A toy crawling robot needs a crank on each end of its gear motor's output shaft, which also drives a rubber band to a 2 mm axle 66 mm away, at roughly three axle turns to one. Distances run outward from the shoulder where the shaft's flats begin. The shaft end is 5.4 mm round, 3.7 mm across the flats and 4 mm long, with a bore for a 2 × 12 mm tapping screw. The band is 1.3 mm wide and 0.9 mm thick, centred at 1.65 mm. A 15 mm long, 2 mm steel pin carries a link centred at 12.9 mm, with a 3 mm bush and 0.15 mm of play inside the 2.5 mm thick link. The builder chooses a throw of 5 or 10 mm. The link pulls with up to 22 N, and the motor stalls at 40 N mm. From 3.65 mm inward, other parts come within 17.7 mm of the axis, and from 0.5 mm inward within 9 mm. Yearly need: 100,000.

Crank, band wheel and shaft socket are one acetal moulding, which 100,000 a year justifies. The band's seat is 7.2 mm across: with the band's thickness, 8.1 / 2.9 gives 2.8 to one. It still leaves 0.85 mm round the 5.5 × 3.8 mm socket. A 9 mm flange and the web keep the band in place, and both grooves need slides in the mould.

The link and its bush put the outer face at 8.5 mm. Four arms carry bosses at 5 and 10 mm radius, each 4.4 mm across, so 1.2 mm of plastic surrounds the pin. The pin seats 5 mm deep. With 22 N acting 4.4 mm beyond its mouth, the peak pressure is 22 / (2 × 5) × (4 + 6 × 4.4 / 5), about 20 MPa, which acetal bears. The bore is tight only in its last 2 mm, so the pin is guided before it needs force.

Ribs tie the bosses to a 30 mm rim, which also has a V groove.

The model, in CadQuery:

```python
"""Pulley."""

from math import cos, radians, sin, tan
import cadquery as cq

BOSS_RADII = (5, 10)  # the two throws that the builder can choose
PUSH_BORE, LEAD_IN = 1.98, 0.3  # the crank pin goes in with about 40 N
PIN_GRIP = 2
PIN_GUIDE = 2.02
DRAFT = 0.6  # of the mouldings
PULLEY_D, PULLEY_INSIDE, PULLEY_ROOT, PULLEY_LAND = 30, 25, 27.2, 0.8
PULLEY_BACK, PULLEY_WEB, PULLEY_RIM, PULLEY_TOP = 2.5, 1.2, 4.2, 8.5
PULLEY_HUB_D, BOSS_D, PULLEY_EDGE = 7.6, 4.4, 0.3
PIN_DEPTH = 5
BAND_SEAT_D, BAND_FLANGE_D, BAND_FLANGE_T = 7.2, 9, 0.8  # the band's groove behind the dish
PULLEY_RIB, PULLEY_RIM_RIB, PULLEY_RIB_L, PULLEY_RIB_H, DISH_DRAFT = 1.4, 2.8, 2.5, 5, 1.5
PULLEY_SCREW_HOLE, SOCKET_PLAY = 2.2, 0.1
OUTPUT_D = 5.4
OUTPUT_FLATS = 3.7
FLAT_L = 4
SLOPE = tan(radians(DRAFT))


def polar(r, angle):
    return r * cos(radians(angle)), r * sin(radians(angle))


def drafted_hole(diameter, depth):
    """The core pin of a hole, standing on its tip; the diameter is that of its tip."""
    return cq.Workplane("XY").circle(diameter / 2).extrude(depth, taper=-DRAFT)


def push_seat(body, points, depth, grip, guide):
    """A blind bore that guides a 2 mm shaft all the way and is tight only at the bottom."""
    return (
        body.pushPoints(points)
        .hole(PUSH_BORE, depth)
        .pushPoints(points)
        .cskHole(guide, PUSH_BORE + 2 * LEAD_IN, 90, depth - grip)
    )


def two_flats(diameter, across):
    return cq.Sketch().circle(diameter / 2).rect(diameter, across, mode="i").clean()


outer, inner, root = PULLEY_D / 2, PULLEY_INSIDE / 2, PULLEY_ROOT / 2
web, front, middle = PULLEY_BACK + PULLEY_WEB, PULLEY_BACK + PULLEY_RIM, PULLEY_BACK + PULLEY_RIM / 2
seat, flange = BAND_SEAT_D / 2, BAND_FLANGE_D / 2
bosses = [polar(r, 90 * arm) for r in BOSS_RADII for arm in range(4)]
flare = (PULLEY_TOP - web) * tan(radians(DISH_DRAFT))

# hub with the band's groove, web and grooved rim
pulley = (
    cq.Workplane("XZ")
    .polyline([
        (0, 0), (flange - BAND_FLANGE_T * SLOPE, 0), (flange, BAND_FLANGE_T),
        (seat, BAND_FLANGE_T + (flange - seat) * SLOPE),
        (seat, PULLEY_BACK), (outer, PULLEY_BACK + (outer - seat) * SLOPE),
        (outer, PULLEY_BACK + PULLEY_LAND), (root, middle - PULLEY_LAND / 2), (root, middle + PULLEY_LAND / 2),
        (outer, front - PULLEY_LAND), (outer, front), (inner, front), (inner - flare, web),
        (PULLEY_HUB_D / 2, web), (PULLEY_HUB_D / 2 - flare, PULLEY_TOP), (0, PULLEY_TOP),
    ])
    .close()
    .revolve(360, (0, 0, 0), (0, 1, 0))
    .edges("%CIRCLE")
    .filter(lambda e: e.radius() > inner - flare / 2 and abs(e.Center().z - middle) > PULLEY_RIM / 2 - PULLEY_EDGE)
    .fillet(PULLEY_EDGE)
)

pulley = pulley.union(
    cq.Workplane("XY", origin=(0, 0, web))
    .pushPoints(bosses)
    .circle(BOSS_D / 2 + flare / 2)
    .extrude(PULLEY_TOP - web, taper=DISH_DRAFT)
)

# ribs from boss to boss and on to the rim
for radius, width, top in (
    (sum(BOSS_RADII) / 2, PULLEY_RIB, PULLEY_RIB_H),
    (inner - 1, PULLEY_RIM_RIB, front - 2 * PULLEY_EDGE),
):
    pulley = pulley.union(
        cq.Workplane("XY", origin=(0, 0, web))
        .polarArray(radius, 0, 360, 4)
        .rect(PULLEY_RIB_L, width)
        .extrude(top - web, taper=DISH_DRAFT)
    )

# a pin stops on the web
pulley = push_seat(
    pulley.faces(">Z").workplane(origin=(0, 0, PULLEY_TOP)), bosses, PIN_DEPTH, PIN_GRIP, PIN_GUIDE
)
pulley = pulley.cut(drafted_hole(PULLEY_SCREW_HOLE, PULLEY_TOP - FLAT_L).translate((0, 0, FLAT_L)))

# socket for the 5.4 x 3.7 shaft of a TT gear motor
pulley = pulley.cut(
    cq.Workplane("XY")
    .placeSketch(two_flats(OUTPUT_D + SOCKET_PLAY, OUTPUT_FLATS + SOCKET_PLAY))
    .extrude(FLAT_L, taper=DRAFT)
)

result = pulley
```
